Design the tube in an aircraft's body that receives a removable side arm. Datum: the arm's axis at the middle of its screwed collar; distances run inward.

- Arm: a spigot 33.95 mm across reaches 62 mm in. Its flat flange, 48 mm across, stops 2 mm outside the datum. Rain must not pass this joint.
- Collar: M50 x 1.5 internal thread, from 7 mm inside to 2 mm outside.
- Keying: a 4 mm cross pin, 40 mm in, lies 5 or 10.5 mm above the axis, depending on the rotor's direction. One part must accept either.
- Connector holder: 34.4 mm across, from 66 to 72 mm in, fixed by a 3 mm radial pin from above at 69 mm.
- Body clamps: upright, 8 mm wide, bored 38 mm along the arm, which rises outward at 3.5°. They are centred 105 and 143 mm in, measured level, or 105.2 and 143.3 mm along the arm. A 3 mm pin from above locates the tube in the inner one.
- Load, 360 mm outside the datum: 60 N upward in flight, 66 N downward when a parachute opens.
- 200 a year.

Everything here is round about one axis, so the socket is turned from 6061-T6 tube and then cross-drilled.

The outside is 38 mm for the clamps and steps up to 50 mm only at the threaded nose. The bore is 34 mm where the spigot bears, 0.05 mm over it. Beyond 66 mm it opens to 34.6 mm, which admits the connector holder and leaves less length to finish closely.

The largest moment is at the outer clamp: 66 N x 465 mm = 30.7 N m. On 1,684 mm³ that is 18 MPa.

A recess in the end face, 38 mm across and 1.2 mm deep, takes a 1.5 mm O-ring round the spigot. The flange squeezes it by 0.3 mm, a fifth.

Both key-pin holes are drilled in every socket, and the pin is pressed into the one its station needs. The tube ends 1.7 mm past the inner clamp, measured on its axis. There the locating hole is 3.1 mm, so the pin slides in after the clamp is on.

CAD program (FreeCAD, mm):

```python
"""Long socket, about the middle of the collar: z points outward along the arm, so places inward are negative, and x points down."""

import math
import FreeCAD as App
import Part
from FreeCAD import Vector

DOWEL = 3
ARM_DOWEL = 4
PRESS = 0.02
GLUE = 0.1
DIHEDRAL = 3.5
CLAMP_T = 8
CLAMP_X = 19
GRIP = {"short": 70, "long": 124}  # from the collar in to midway between the two clamps
SOCKET_D, SOCKET_BORE, SOCKET_RELIEF = 38, 34, 34.6
NOSE_THREAD = 50
NOSE_FROM = -7
NOSE_TO = 2
SEAL_D = 38
SEAL_DEEP = 1.2
KEY_AT = -40
KEY_RISE = {1: 5, -1: 10.5}
XT_MATE = -60
XT_JACK_L = 12
JACK_HOLDER_T = 6
JACK_HOLDER_AT = XT_MATE - XT_JACK_L
HOLDER_PIN_AT = JACK_HOLDER_AT + JACK_HOLDER_T / 2
SPIGOT_END = -62


def locator_at(length):
    """Where the inner clamp's middle lies along a socket."""
    return -(GRIP[length] + CLAMP_X) / math.cos(math.radians(DIHEDRAL))


def section(points):
    """A closed (radius, height) outline to revolve about z."""
    return Part.Face(Part.makePolygon([Vector(r, 0, z) for r, z in points + points[:1]]))


def socket_end(length):
    return -GRIP[length] - CLAMP_X - CLAMP_T / 2 - 2


length = "long"

end, r, nose = socket_end(length), SOCKET_D / 2, NOSE_THREAD / 2
socket = section([(0, end), (r - 0.5, end), (r, end + 0.5), (r, NOSE_FROM), (nose - 1, NOSE_FROM), (nose, NOSE_FROM + 1),
                  (nose, NOSE_TO - 1), (nose - 1, NOSE_TO), (0, NOSE_TO)]).revolve(Vector(0, 0, 0), Vector(0, 0, 1), 360)
bore, seal = SOCKET_BORE / 2, NOSE_TO - SEAL_DEEP
socket = socket.cut(
    section([(0, end), (SOCKET_RELIEF / 2, end), (SOCKET_RELIEF / 2, SPIGOT_END - 4), (bore, SPIGOT_END - 3), (bore, seal - 0.3),
             (bore + 0.3, seal), (SEAL_D / 2, seal), (SEAL_D / 2, NOSE_TO), (0, NOSE_TO)]).revolve(Vector(0, 0, 0), Vector(0, 0, 1), 360))
for rise in KEY_RISE.values():  # the key pin goes into the hole of the station's hand
    socket = socket.cut(Part.makeCylinder((ARM_DOWEL - PRESS) / 2, NOSE_THREAD, Vector(-rise, -NOSE_THREAD / 2, KEY_AT), Vector(0, 1, 0)))
for d, at in ((DOWEL + GLUE, locator_at(length)), (DOWEL - PRESS, HOLDER_PIN_AT)):
    socket = socket.cut(Part.makeCylinder(d / 2, SOCKET_D, Vector(0, 0, at), Vector(-1, 0, 0)))

result = socket
Part.show(result)
```
